This base closes the socket side of a small plug-in relay and carries everything inside. Heights are from the socket face, distances from the short edge at the coil end.

- Eight terminals of 0.5 mm strip, 2.6 mm wide (2.84 mm over barbs), in columns 13.2 mm apart. Coil at 7.05, common at 13.4, normally open at 19.7, normally closed at 23.8 mm. Shoulders at 3 mm for the first two rows, 5 mm for the others.
- Common heads: 3.2 mm wide, top at 5.2 mm, each with a 1.9 mm jacketed lead.
- Contacts switch 10 A, 250 V at 8.5 mm height.
- Magnet yoke: tongue 8 x 1.5 mm at 2.75 mm, shoulder at 5 mm, foot 11 mm wide.
- Coil bobbin, on both sides of that foot: skids that end at 8.2 mm height, and 0.9 mm ears, from 2.2 mm off the edge, that run on down to 5.7 mm height over the base's guides.
- Cover: 19.2 x 25.8 mm inside, rim at 2 mm. Side windows at 14 mm, 4.3 mm wide, lower edge at 3.2 mm.
- 40 N on the cover, either way.
- UL 94 V-0; footprint within 28 x 21.5 mm.
- 2,000,000 a year.

Eight terminals and a magnet have to stay put in one small plate, so I mould it in 30% glass-filled PBT V-0, which is stiff beside warm copper.

Each terminal slot is 2.76 mm wide, so the barbs bite 0.04 mm a side. Toward the socket it opens into a 3.9 x 1.2 mm relief, where lugs can be staked out of the terminal against the push of plugging in.

The common heads lie only 1.4 mm from the cover's windows. I sink them 2.2 mm below the rims of two bosses, which lengthens that path, and the same pockets grip the lead jackets. A wall between the poles rises 3 mm past the contacts' centres to part their arcs.

Two barbs, 4 mm wide, catch 0.45 mm of the cover: 20 / (4 x 0.45) = 11 MPa when 40 N pulls. Notches in the flange let the mould reach them without slides. Pockets 3 mm deep in the socket face thin the 5 mm sections and lengthen the surface path between terminals.

The part in build123d (millimetres):

```python
"""Base. The socket face lies at y = 35, so a height above it is 35 - y; z is the distance from the short edge at the coil end."""

from build123d import *

WIDTH, HEIGHT, LENGTH, CORNER = 21.4, 28, 35, 0.9
MID = HEIGHT / 2
WALL = 1.1
DRAFT = 0.5
THIN = 0.9  # thickness of the bobbin's flanges and ears
MOUTH_Y = 33
FLOOR_Y = 32
SEAT_Y = 30
BOSS_Y = 27.6
SPIGOT_W, SPIGOT_H = WIDTH - 2 * WALL - 0.2, HEIGHT - 2 * WALL - 0.2
CATCH_Y = 31.8
CATCH_W = 4.3
BARB = 0.6
BARB_Y = CATCH_Y - 0.05
PIN_W = 2.6
PIN_T = 0.5
COLUMN = 6.6
NC_Z = 23.8
NO_Z = NC_Z - 4.1
COMMON_Z = NO_Z - 6.3
COIL_PIN_Z = COMMON_Z - 6.35
LAP_Y, LAP_W = (29.8, FLOOR_Y), 3.2  # a common terminal's head lies sunk behind its boss, with the lead soldered under it
ROWS = (NC_Z, SEAT_Y), (NO_Z, SEAT_Y), (COMMON_Z, LAP_Y[1]), (COIL_PIN_Z, FLOOR_Y)  # each with the seat of its shoulder
GRIP, TOOTH, BITE, RELIEF = 2.6, 0.12, 0.04, (3.9, 1.2)  # barbs centre a terminal in its slot
SLOT_T, FUNNEL = PIN_T + 0.05, 0.3  # the slot clears the plated faces and has a flared mouth
BOSS, BOSS_Z, LEAD_D, LEAD_Z = (4.7, 3.8), COMMON_Z - 0.6, 1.9, COMMON_Z - 0.7
YOKE_T = 1.5
YOKE_Z = 2
FOOT_W = 11
TONGUE_W = 8
SOCKET_L = 3.6
SPREAD = 0.6
BOBBIN_Z = YOKE_Z + YOKE_T
GUIDE_Y = 27
TAG_T = 0.4


def across(y):
    """The plane at y that faces away from the socket."""
    return Plane.XZ.offset(-y)


def profile(corners):
    """A face from its corners, (x, y) or (x, y, radius)."""
    with BuildSketch() as face:
        with BuildLine():
            Polyline([c[:2] for c in corners], close=True)
        make_face()
        for x, y, r in (c for c in corners if len(c) == 3):
            fillet(face.vertices().sort_by_distance((x, y, 0))[0], r)
    return face.sketch


def span(x0, x1, y0, y1, *radius):
    return profile([(x0, y0, *radius), (x1, y0, *radius), (x1, y1, *radius), (x0, y1, *radius)])


def flipped(corners):
    return [(-x, *rest) for x, *rest in reversed(corners)]


def both(half):
    return half + flipped(half)


def grip_end(seat_y):
    """Where a terminal's slot opens into its relief."""
    return min(seat_y + GRIP, LENGTH - 1.1)


def flared_slot(start, end, z, height):
    """Side view of a slot in the base, with a lead-in at its mouth."""
    top = [(start, height / 2 + FUNNEL / 2), (start + FUNNEL, height / 2), (end, height / 2)]
    return profile([(y, z - h) for y, h in top] + [(y, z + h) for y, h in reversed(top)])


x, low, high = SPIGOT_W / 2, MID - SPIGOT_H / 2, MID + SPIGOT_H / 2
with BuildPart() as base:
    with BuildSketch(across(LENGTH)):  # flange, notched under the catches
        add(span(-WIDTH / 2, WIDTH / 2, 0, HEIGHT, CORNER))
        with Locations((x + 1, MID), (-x - 1, MID)):
            Rectangle(2, 6.8, mode=Mode.SUBTRACT)
    extrude(amount=LENGTH - MOUTH_Y)
    with BuildSketch(across(MOUTH_Y)):  # spigot
        add(span(-x, x, low, high, 0.6))
    extrude(amount=MOUTH_Y - FLOOR_Y)
    with BuildSketch(across(FLOOR_Y)):  # seats of the NC row, the NO and common rows, and the yoke
        add(span(0.2 - x, x - 0.2, 22.4, high - 0.3, 0.5))
        add(span(-x, x, 10, 20.8, 0.5))
        add(profile(both([(x, low, 0.6), (x, BOBBIN_Z, 0.6), (FOOT_W / 2, BOBBIN_Z, 0.5), (FOOT_W / 2, BOBBIN_Z + 1.6, 0.6)])))
    extrude(amount=FLOOR_Y - SEAT_Y, taper=DRAFT)
    with BuildSketch(across(SEAT_Y)):  # bosses of the common terminals
        with Locations((COLUMN, BOSS_Z), (-COLUMN, BOSS_Z)):
            RectangleRounded(*BOSS, 0.4)
    extrude(amount=SEAT_Y - BOSS_Y, taper=DRAFT)
    with BuildSketch(across(BOSS_Y)):  # their pockets grip the leads' jackets and keep live metal from the catch windows
        with Locations((COLUMN, LEAD_Z), (-COLUMN, LEAD_Z)):
            Circle(LEAD_D / 2)
        with Locations((COLUMN, COMMON_Z), (-COLUMN, COMMON_Z)):
            Rectangle(LAP_W + 0.15, SLOT_T + FUNNEL + 0.1)
    extrude(amount=BOSS_Y - LAP_Y[1], taper=DRAFT, mode=Mode.SUBTRACT)
    with BuildSketch(across(SEAT_Y)):  # guides beside the yoke's foot
        add(span(FOOT_W / 2 + 0.05, x - 0.2, low + 0.1, BOBBIN_Z - TAG_T - THIN - 0.05, 0.3))
        mirror(about=Plane.YZ)
    extrude(amount=SEAT_Y - GUIDE_Y, taper=DRAFT)
    with BuildSketch(across(FLOOR_Y)):  # wall between the poles
        add(span(-0.6, 0.6, 17.2, NC_Z + 0.4))
    extrude(amount=8.5, taper=1)
    with BuildSketch(Plane.XY.offset(MID)):  # barbs
        add(profile([(x - 0.1, SEAT_Y), (x + BARB, BARB_Y - 0.3), (x + BARB, BARB_Y), (x - 0.1, BARB_Y)]))
        mirror(about=Plane.YZ)
    extrude(amount=CATCH_W / 2 - 0.15, both=True)
    with BuildSketch(across(SEAT_Y)):  # ejector pads
        with Locations((7.5, 25.3), (-7.5, 25.3)):
            Circle(0.7)
    extrude(amount=-0.1, mode=Mode.SUBTRACT)
    with BuildSketch(Plane.YZ):  # socket for the yoke's tongue
        add(flared_slot(SEAT_Y, SEAT_Y + SOCKET_L, YOKE_Z + YOKE_T / 2, YOKE_T - 0.02))
    extrude(amount=TONGUE_W / 2 - BITE, both=True, mode=Mode.SUBTRACT)
    with BuildSketch(across(LENGTH)):  # room to stake it
        with Locations((0, YOKE_Z + YOKE_T / 2)):
            Rectangle(TONGUE_W + 2 * SPREAD + 0.8, YOKE_T + 0.6)
    extrude(amount=LENGTH - SEAT_Y - SOCKET_L, taper=1, mode=Mode.SUBTRACT)
    # Terminal slots, relieved toward the socket face
    for z, seat in ROWS:
        with BuildSketch(Plane.YZ.offset(COLUMN), Plane.YZ.offset(-COLUMN)):
            add(flared_slot(seat, grip_end(seat), z, SLOT_T))
        extrude(amount=PIN_W / 2 + TOOTH - BITE, both=True, mode=Mode.SUBTRACT)
        with BuildSketch(across(LENGTH)):
            with Locations((COLUMN, z), (-COLUMN, z)):
                Rectangle(*RELIEF)
        extrude(amount=LENGTH - grip_end(seat), taper=1, mode=Mode.SUBTRACT)
    with BuildSketch(across(LENGTH)):  # coring, which also lengthens the creepage
        add(span(-3.6, 3.6, 23.6, 25.4, 0.4))
        add(span(-3.6, 3.6, 11.8, 19.4, 0.4))
        add(span(-8, 8, 15.4, 17.8, 0.4))
    extrude(amount=3, taper=1, mode=Mode.SUBTRACT)

result = base.part
```
